A ball screw turns in a face-to-face pair of angular-contact bearings, and this part must draw their outer rings against a shoulder in the motor housing. The rings are 12 mm outside and 8.5 mm inside. The housing has an M14 x 0.5 thread in front of them. A 7 mm hexagon locknut, 8.1 mm over its corners and 2 mm high, turns with the screw inside this part. The motor's winding begins 2.8 mm before the bearing face. Axial load reaches 150 N either way. It is tightened from the winding's side before the motor goes in; 1,800 are made a year.

The space decides the shape: a flat ring, 2.5 mm thick, which stays 0.3 mm short of the winding. A bore of 9 mm clears the rotating locknut's corners by almost 0.5 mm and leaves a 1.2 mm wide contact on the bearing's chamfered outer ring. It can't touch the inner ring.

The M14 x 0.5 thread runs over the full thickness; 1.9 mm of it is full thread between the chamfers, almost four turns, which is ample for 150 N. Chamfers of 0.3 mm at both ends start it cleanly. Removable thread locker keeps the ring from working loose toward the winding.

There is no room outside for flats, so two blind holes of Ø1.1 x 1.2 on radius 5.6 take a pin spanner. They leave about 0.5 mm to the bore and to the thread's root.

It is turned from stainless 303, which cuts fine threads cleanly. Face, thread and bore are made in one chucking, so the face presses the bearing squarely.

CAD program (CadQuery, mm):

```python
"""Ring nut. The origin lies on the screw's axis, 30 mm before the bearing face; +z points to the bearings."""

import cadquery as cq

BREAK = 0.3  # lead-in and edge chamfers
WINDING_ROOM_TO = 27.5
RING_THREAD = 14
RING_BORE = 9
RING_KEY_D, RING_KEY_R, RING_KEY_DEPTH = 1.1, 5.6, 1.2
BEARING_FROM = 30

RING_KEYS = [(side * RING_KEY_R, 0) for side in (-1, 1)]

nut = (
    cq.Workplane("XY", origin=(0, 0, WINDING_ROOM_TO))
    .circle(RING_THREAD / 2)
    .extrude(BEARING_FROM - WINDING_ROOM_TO)
    .edges("%CIRCLE")
    .chamfer(BREAK)
    .faces(">Z")
    .workplane(origin=(0, 0, BEARING_FROM))
    .hole(RING_BORE)
)

keys = (
    cq.Workplane("XY", origin=(0, 0, WINDING_ROOM_TO))
    .pushPoints(RING_KEYS)
    .circle(RING_KEY_D / 2)
    .extrude(RING_KEY_DEPTH)
)

result = nut.cut(keys)
```
